If a welding robot's lower arm overruns its forward limit, its edge strikes a steel post on the turret, and this part cushions the blow. The post is 22 mm thick and stands 53 mm out from a flat casting face, with a lip 25 mm across and 3 mm thick at its free end. It can be taken off the casting. The arm is about 60 mm thick, starts 2 mm off the casting face, and arrives square to the post from the front and slightly above. The shoulder's 1,500 N m peak acts 0.17 m from its axis there, so the push is 8.8 kN. Expect spatter and dust, and 1,500 a year.

The post carries the load in the end; the pad only has to soften the first contact. I mould it in nitrile rubber over the post's full 53 mm. It reaches 26 mm forward of the post's centre, but only below it. Higher up its front slopes back, which leaves about 10 mm of rubber ahead of the steel where the arm arrives.

Spread over the post's own width, 8,800 N/(22×50 mm) is 8 MPa. The rubber will squash hard at that, so how many blows it lasts has to be tested.

No glue or screw holds it. The 21.6 mm hole grips the post, and a recess at the outer end takes the lip, with the rubber 0.3 mm long under it. It slides on from the root while the post is off the casting. The sides draft by 0.6° from the seating face, where the mould parts.

The part in build123d (millimetres):

```python
"""Shoulder pad. The post's centre line is z, which runs outward from the casting face at z = 0; x points forward and y up."""

import math
from build123d import *

STOP_D = 22
STOP_LIP = (25, 3)
PAD_L = 53
SHOULDER_PAD_SHAPE = [(-22, -14, 4), (22, -14, 4), (20, -6, 6), (0, 1, 19), (-20, 10, 6)]


def polar(radius, degrees):
    return radius * math.cos(math.radians(degrees)), radius * math.sin(math.radians(degrees))


def cut(*tools):
    add(list(tools), mode=Mode.SUBTRACT)


def rod(d, z0, z1, at=Location()):
    return at * Solid.make_cylinder(d / 2, abs(z1 - z0), Plane((0, 0, min(z0, z1))))


def outline(circles, inset=0):
    return Wire(arcs_and_lines(circles, inset))


def arcs_and_lines(circles, inset=0):
    """The line that runs counter-clockwise round circles (u, v, radius); a negative radius is a hollow corner."""
    ring = [(Vector(u, v), r - inset) for u, v, r in circles]
    normals = []
    for (a, ra), (b, rb) in zip(ring, ring[1:] + ring[:1]):
        normals.append(math.degrees(math.atan2((b - a).Y, (b - a).X) - math.acos((ra - rb) / (b - a).length)))
    edges = []
    for k, ((a, ra), (b, rb)) in enumerate(zip(ring, ring[1:] + ring[:1])):
        sweep = (normals[k] - normals[k - 1]) % 360 - 360 * (ra < 0)
        edges.append(Edge.make_three_point_arc(*(a + Vector(*polar(ra, normals[k - 1] + sweep * t)) for t in (0, 0.5, 1))))
        edges.append(Edge.make_line(a + Vector(*polar(ra, normals[k])), b + Vector(*polar(rb, normals[k]))))
    return edges


def slab(circles, root, top, draft=0, edge=0, inset=0, plane=Plane.XY, back=None):
    """An outline drawn from root to top with draft and a rounded top edge; with back, also the other way from root."""
    levels, ends = ([root, top], [top]) if back is None else ([back, root, top], [back, top])
    with BuildPart() as body:
        for height in levels if draft else levels[:1]:
            with BuildSketch(Plane.XY.offset(height)):
                add(Face(outline(circles, inset + abs(height - root) * math.tan(math.radians(draft)))))
        if draft:
            loft(ruled=True)
        else:
            extrude(amount=top - levels[0])
        if edge:
            fillet([e for e in body.edges() if any(abs((e @ 0).Z - h) + abs((e @ 1).Z - h) < 1e-4 for h in ends)], edge)
    return plane.location * body.solid()


with BuildPart() as pad:
    add(slab(SHOULDER_PAD_SHAPE, 0, PAD_L, 0.6, 2))
    cut(rod(STOP_D - 0.4, 0, PAD_L), rod(STOP_LIP[0] + 0.4, PAD_L - STOP_LIP[1] + 0.3, PAD_L))

result = pad.part
```
